- Keeps a strapped 500 g battery from sliding on a quadcopter's deck, and off its screw heads.
- Datum: deck centre, +y forward; corners in mm before rounding, mirrored about x = 0.
- Deck edge: (15.5, 27), (20.7, 14.5), (16.3, 1), (23, -15), (15.5, -28), (15.5, -72.5), (7.5, -73.5), (0, -62.5). Ahead of y = 34 stays bare.
- Deck windows to keep open: (0, -16.3), (5.2, -24.5), (3.2, -32.5), (0, -39.8); (4.3, 7.8), (4.3, 25.4), (12, 20.3); (4.5, 0.7), (12.4, 10.6), (12.6, -4), (16.5, -14.7), (11.6, -22), (4.5, -13); (9.5, -33.7), (9.5, -62.3), (4.4, -57), (4.4, -44.5).
- Screw heads, 5.7 mm across and 1.65 mm high, at (±12, ±29.25) and (±12, -69).
- Load: 38 N downward, plus strap tension.
- Sun and damp.
- 5,000 a year.

Grip and weather point to rubber, and EPDM stands sun and damp. The pad is 2 mm thick, so its top is 0.35 mm above the screw heads and the battery rests on rubber, not steel.

The outline stays just inside the deck's edge and is cut back round the heads, with at least 0.4 mm between rubber and steel. The seven windows repeat those of the deck, so leads still pass and no rubber hangs over an opening.

The top has a diamond tread of V grooves at ±45°, 0.7 mm wide, 0.35 mm deep and 1.5 mm apart. Crossed grooves give edges against sliding in every direction. They are shallow enough to leave 1.65 mm of solid rubber.

Compression moulding forms outline, windows and tread in one step, and 5,000 a year repays a simple mould. All the shape is in one half. The other half is flat and gives a smooth underside for bonding to the deck.

CAD program (build123d, mm):

```python
"""Battery pad."""

from build123d import *

DECK_WINDOW = [(0, -16.3, 1.5), (5.2, -24.5, 3), (3.2, -32.5, 10), (0, -39.8, 0.8)]
DECK_SIDE_WINDOWS = [
    [(4.3, 7.8, 0.8), (4.3, 25.4, 0.8), (12, 20.3, 1)],
    [(4.5, 0.7, 4), (12.4, 10.6, 0.8), (12.6, -4, 30), (16.5, -14.7, 2), (11.6, -22, 1.5), (4.5, -13, 6)],
    [(9.5, -33.7, 0.8), (9.5, -62.3, 1.2), (4.4, -57, 4), (4.4, -44.5, 8)],
]
PAD_T = 2
PAD_OUTLINE = [
    (0, 33.5, 4), (6.5, 30, 2), (8.5, 24.8, 3), (16, 24, 2), (20.2, 14.5, 8), (15.8, 1, 30), (22.5, -15, 4), (16, -24.7, 3), (8.7, -26, 3),
    (8.7, -32.5, 3), (15.2, -35.3, 2), (15.2, -63.5, 2), (8.8, -65.7, 3), (7.7, -71, 0.8), (0, -62, 3.5),
]
TREAD_PITCH, TREAD_DEPTH, TREAD_GROOVE, TREAD_GROOVES = 1.5, 0.35, 0.7, 81


def flipped(corners):
    return [(-x, y, r) for x, y, r in reversed(corners)]


def whole(half):
    """A half outline and its mirror image across the centre line."""
    return half + flipped([corner for corner in half if corner[0]])


def rounded(*outlines):
    """A sketch with a face for each list of corners."""
    with BuildSketch() as sketch:
        for corners in outlines:
            with BuildLine():
                FilletPolyline([c[:2] for c in corners], radius=[c[2] for c in corners], close=True)
            make_face()
    return sketch.sketch


def windows(on_centre, at_sides):
    return rounded(*map(whole, on_centre), *at_sides, *map(flipped, at_sides))


UP = (0, 0, 1)

with BuildPart() as pad:
    extrude(rounded(whole(PAD_OUTLINE)), PAD_T, dir=UP)
    extrude(windows([DECK_WINDOW], DECK_SIDE_WINDOWS), PAD_T, dir=UP, mode=Mode.SUBTRACT)
    for angle in (45, -45):
        with BuildSketch(Plane.XZ.rotated((0, 0, angle))):
            with GridLocations(TREAD_PITCH, 0, TREAD_GROOVES, 1):
                Polygon((0, PAD_T - TREAD_DEPTH), (TREAD_GROOVE, PAD_T + TREAD_DEPTH), (-TREAD_GROOVE, PAD_T + TREAD_DEPTH), align=None)
        extrude(amount=TREAD_GROOVES * TREAD_PITCH / 2, both=True, mode=Mode.SUBTRACT)

result = pad.part
```
